A robot's belt idler needs a housing that hangs through a 9 mm plate and slides along it to tension a belt. Measured down from the plate's top face, two ball bearings of 10 x 22 x 6 mm carry the shaft, the lower one with its underside at 30.5 mm; one belt pulls the shaft with 400 N at 44 mm, and another with about 75 N the opposite way at 61 mm. The plate has a slot 27.5 mm wide and M4 threads 10 mm along and 18 mm across from the axis, the travel is 4 mm toward the belt's far pulley and 1 mm away, an M4 tension screw pulls at 4.5 mm depth, and a 1.2 mm wave washer loads the upper bearing; 600 housings are needed a year.

The belts pull below both bearings, so I set the bearings as far apart as the housing allows. A 7 mm flange on top of the plate makes it 37.5 mm long, with 31.5 mm between bearing centres. Under the 400 N alone, the lower bearing takes 400 × 48 / 31.5 ≈ 610 N and the upper one 210 N.

The barrel is 27 mm across, for 0.5 mm of play in the slot, and leaves 2.5 mm round the bearings. The lower seat is 21.99 mm for a press fit. The upper one is 22.02 mm and 1.2 mm deeper, so that bearing can float on the wave washer. A 17 mm bore between them leaves shoulders for the outer rings.

The 54 mm flange has four slots with 5 mm of travel. The tension screw finds 5 mm of thread in the barrel's wall, below the upper seat. Everything is round, so it is turned from 6061-T6; the slots are milled after.

CAD program (CadQuery, mm):

```python
"""Idler housing. Its underside lies on z = 0, 30.5 mm below the plate's top face; z points up, and x away from the belt's far pulley.
Heights named _Z are from the robot's table, where the plate's top face is at CARRIER_Z."""

import cadquery as cq

CLEAR = {3: 3.4, 4: 4.5, 8: 9}
LEAD_IN = 0.5
WALL_Z = 263
CARRIER_T = 9
CARRIER_Z = WALL_Z + CARRIER_T
BEARING_D = 22
BEARING_H = 6
BEARING_Z = 241.5
BEARING_FIT = 0.01
SPRING_H = 1.2
HOUSING_D, HOUSING_FLANGE_D, HOUSING_FLANGE_T, HOUSING_SCREWS = 27, 54, 7, [(x, y) for x in (-10, 10) for y in (-18, 18)]
HOUSING_IN = 4
HOUSING_OUT = 1

HOUSING_H = CARRIER_Z + HOUSING_FLANGE_T - BEARING_Z
HOUSING_BARREL_H, HOUSING_BORE = HOUSING_H - HOUSING_FLANGE_T, 17
HOUSING_OUTSIDE = [(HOUSING_D / 2 - LEAD_IN, 0), (HOUSING_D / 2, LEAD_IN), (HOUSING_D / 2, HOUSING_BARREL_H), (HOUSING_FLANGE_D / 2, HOUSING_BARREL_H),
                   (HOUSING_FLANGE_D / 2, HOUSING_H - 0.3), (HOUSING_FLANGE_D / 2 - 0.3, HOUSING_H)]
HOUSING_TRAVEL, HOUSING_SHIFT, TENSION_Z = HOUSING_IN + HOUSING_OUT, (HOUSING_IN - HOUSING_OUT) / 2, WALL_Z + CARRIER_T / 2
HOUSING_SLOTS = [(x + HOUSING_SHIFT, y) for x, y in HOUSING_SCREWS]


def bearing_seat(diameter, depth):
    return [(diameter / 2 + 0.3, 0), (diameter / 2, 0.3), (diameter / 2, depth), (HOUSING_BORE / 2, depth)]


LOWER_SEAT = bearing_seat(BEARING_D - BEARING_FIT, BEARING_H)
UPPER_SEAT = [(r, HOUSING_H - z) for r, z in bearing_seat(BEARING_D + 2 * BEARING_FIT, BEARING_H + SPRING_H)]

housing = (
    cq.Workplane("XZ")
    .polyline(HOUSING_OUTSIDE + UPPER_SEAT + LOWER_SEAT[::-1])
    .close()
    .revolve(360, (0, 0, 0), (0, 1, 0))
)
slots = (
    cq.Workplane("XY", origin=(0, 0, HOUSING_BARREL_H))
    .pushPoints(HOUSING_SLOTS)
    .slot2D(HOUSING_TRAVEL + CLEAR[4], CLEAR[4])
    .extrude(HOUSING_FLANGE_T)
)
tension_hole = (
    cq.Workplane("YZ", origin=(0, 0, TENSION_Z - BEARING_Z))
    .circle(2)
    .extrude(HOUSING_D / 2)
)

result = housing.cut(slots).cut(tension_hole)
```
